- Needed: 200,000 a year.
- Holds a main dish and two sides in separate wells, at least 550 ml together, inside a lunch box. It lifts out for washing.
- Datum: the box lid's edge, 223 x 158 mm, corners R49. Insets run inward, heights from the table, in mm.
- It rests on a plastic rim, top at 57.1, insets 6.6 to 8.0 all round, and must centre itself there.
- A soft seal slides on its top face, at 57.5, between insets 10 and 11. That strip must be flat and smooth.
- The lid's stop can press on it at insets 4.6 to 5.6 with 100 N in all.
- Room: inside inset 3.7 above the rim's foot at 53.5; inside inset 10 below it; nothing lower than 6.
- Food is salty, acid and staining, up to 70 °C. Bare hands hold the edge.

Staining food and hot washing point to stainless steel. The tray is pressed from 0.4 mm 304 sheet, which lies on the 57.1 mm rim and puts its top face at 57.5 mm.

The wells are 37 mm deep and hold 655 ml (mean area about 17,700 mm²). An arched land and a short cross land, each 8 mm wide over its rounded edges, divide them. The lands lie 4 mm below the flange, which keeps food filled level with them off the sealing strip.

The sheet is drawn twice with an anneal between. Walls leaning 8 degrees, 10 mm floor radii and entry bends of four thicknesses inside let the metal flow. The outer walls start at inset 16.5 mm, and the flange stays flat to about inset 11.2 mm for the seal.

The edge is rolled under into a closed 2 mm bead. It hides the cut edge from fingers, stiffens the flange where the lid's stop presses, and hangs about 0.5 mm outside the rim to centre the tray.

The model, in CadQuery:

```python
"""Tray."""

from math import cos, radians, sin, tan
import cadquery as cq

LENGTH, WIDTH, CORNER = 223, 158, 49
SHEET, TRAY_TOP = 0.4, 57.5
CURL_INSET, CURL_RADIUS, CURL_ANGLE = 5.1, 1, 300  # the edge is rolled under into a closed bead
STEP_INSET, STEP_DEPTH, STEP_ROUND = 13, 4, 1.2  # stepped rim: the lands lie below the flange
WELL_INSET, WELL_DEPTH, WELL_DRAFT = 16.5, 37, 8
WELL_CORNER, ENTRY_ROUND, FLOOR_ROUND = 15, 2, 10
LAND, ARCH_RADIUS, ARCH_APEX = 8, 245, 12


def outline(inset):
    return (
        cq.Sketch()
        .rect(LENGTH - 2 * inset, WIDTH - 2 * inset)
        .vertices()
        .fillet(CORNER - inset)
        .reset()
    )


def lean(height, angle):
    return height * tan(radians(angle))


def tray_form(under):
    """The solid above the tray's top face (under = 0), or above its underside (under = SHEET), with a flat flange."""
    flange, lands = TRAY_TOP - under, TRAY_TOP - STEP_DEPTH - under
    wider, arch = lean(under, 45 - WELL_DRAFT / 2), (0, ARCH_APEX - ARCH_RADIUS)
    step = outline(STEP_INSET - wider)
    back_wells = (
        outline(WELL_INSET - wider)
        .push([arch])  # the arched land
        .circle(ARCH_RADIUS + LAND / 2 - wider, mode="s")
        .reset()
        .rect(LAND - 2 * wider, WIDTH, mode="s")  # the land between the back wells
        .reset()
        .vertices("<Y")
        .fillet(WELL_CORNER + wider)
        .reset()
        .vertices(cq.selectors.BoxSelector((-LAND, -WIDTH, -1), (LAND, WIDTH, 1)))
        .fillet(WELL_CORNER + wider)
        .reset()
    )
    front_well = (
        outline(WELL_INSET - wider)
        .push([arch])
        .circle(ARCH_RADIUS - LAND / 2 + wider, mode="i")
        .reset()
        .vertices(">Y")
        .fillet(WELL_CORNER + wider)
        .reset()
    )
    form = (
        cq.Workplane("XY", origin=(0, 0, flange))
        .placeSketch(outline(CURL_INSET))
        .extrude(WELL_DEPTH + under)
    )
    for level, mouths, depth, floor_round in (
        (flange, [step], STEP_DEPTH, STEP_ROUND),
        (lands, [back_wells, front_well], WELL_DEPTH, FLOOR_ROUND),
    ):
        pockets = (
            cq.Workplane("XY", origin=(0, 0, level))
            .placeSketch(*mouths)
            .extrude(-depth, taper=WELL_DRAFT)
        )
        form = form.union(pockets).faces("<Z").edges().fillet(floor_round + under)
        land = form.faces("|Z").filter(lambda f: abs(f.Center().z - level) < 0.01).val()
        mouth_edges = [edge for wire in land.innerWires() for edge in wire.Edges()]
        form = form.newObject(mouth_edges).fillet(ENTRY_ROUND - under)
    return form


def curl_point(radius, angle):
    """A point of the bead's section, as (inset, height)."""
    return (
        CURL_INSET + radius * cos(radians(angle)),
        TRAY_TOP - CURL_RADIUS + radius * sin(radians(angle)),
    )


tray = tray_form(SHEET).cut(tray_form(0))

path = (
    cq.Workplane("XY")
    .moveTo(CORNER - LENGTH / 2, -WIDTH / 2)
    .hLine(LENGTH - 2 * CORNER)
    .tangentArcPoint((CORNER, CORNER))
    .vLine(WIDTH - 2 * CORNER)
    .tangentArcPoint((-CORNER, CORNER))
    .hLine(2 * CORNER - LENGTH)
    .tangentArcPoint((-CORNER, -CORNER))
    .vLine(2 * CORNER - WIDTH)
    .tangentArcPoint((CORNER, -CORNER))
    .close()
)

# closed bead
inner = CURL_RADIUS - SHEET
bead = (
    cq.Workplane("YZ", origin=(CORNER - LENGTH / 2, -WIDTH / 2, 0))
    .moveTo(*curl_point(CURL_RADIUS, 90))
    .threePointArc(
        curl_point(CURL_RADIUS, 90 + CURL_ANGLE / 2),
        curl_point(CURL_RADIUS, 90 + CURL_ANGLE),
    )
    .lineTo(*curl_point(inner, 90 + CURL_ANGLE))
    .threePointArc(curl_point(inner, 90 + CURL_ANGLE / 2), curl_point(inner, 90))
    .close()
    .sweep(path)
)

result = tray.union(bead)
```
